- Free-running front wheel of a robotic lawn mower; two per machine, 40,000 a year.
- Runs on a fixed 6 mm stainless pin, whose axis is 28 mm above the lawn.
- The fork's inner faces are 28.8 mm apart at the pin, and its crown is 34 mm above the pin's axis.
- Carries about 14 N when the mower heads straight downhill, at 0.3 m/s. It swivels on the spot at each turn and should not scuff the turf.
- Works in wet grass, soil and grit, with no lubrication.

With so little load, the bearing can be the wheel itself. The hub is 27.6 mm long, but its bore widens by 0.6° each way from the middle, so a new wheel bears only there. Once 0.05 mm has worn off, about 9 mm bears, and 14 N on a 6 mm pin averages 14 / (6 × 9) = 0.26 MPa. Polypropylene runs on steel at that pressure without grease, does not swell in the wet and is cheap.

The radius of 28 mm follows from the pin's height and leaves 6 mm under the crown for clippings. The tread is 24 mm wide and crowned, falling about 2 mm to its edges, so the wheel turns on its middle when it swivels. The hub stands 1.8 mm proud of the tread on each side and keeps the rim off the fork, with 0.6 mm of play per side.

The mould parts in the middle plane. A 3.4 mm web lies there, and rim, hub and the 6.2 mm bore all open outward from it. The sprue sits on the hub, which keeps the tread clean.

The part in CadQuery (millimetres):

```python
"""Caster wheel."""

from math import radians, tan
import cadquery as cq

FINE = 0.6  # degrees: ribs, bores and guides
CASTER_R = 28
CASTER_W = 24
CASTER_HUB_W = 27.6
PIN_D = 6


def turned(profile):
    """Revolves a profile (r, z, radius) about z."""
    points = [c[:2] for c in profile]
    outline = cq.Sketch().polygon([*points, points[0]])
    for u, v, *radius in profile:
        if radius:
            corner = cq.selectors.NearestToPointSelector((u, v, 0))
            outline = outline.vertices(corner).fillet(radius[0]).reset()
    return cq.Workplane("XZ").placeSketch(outline).revolve(360, (0, 0, 0), (0, 1, 0))


r, half, hub, bore = CASTER_R, CASTER_W / 2, CASTER_HUB_W / 2, PIN_D / 2 + 0.1
side = [
    (r - 0.1, 4, 20),
    (r - 2.2, half, 1.2),
    (r - 4, half, 0.5),
    (r - 4.2, 1.7, 1),
    (6.9, 1.7, 1.5),
    (6.6, hub),
    (bore + 0.6, hub),
    (bore + hub * tan(radians(FINE)), hub - 0.5),
]

result = turned([(r, 0), *side, (bore, 0), *((c[0], -c[1], *c[2:]) for c in reversed(side))])
```
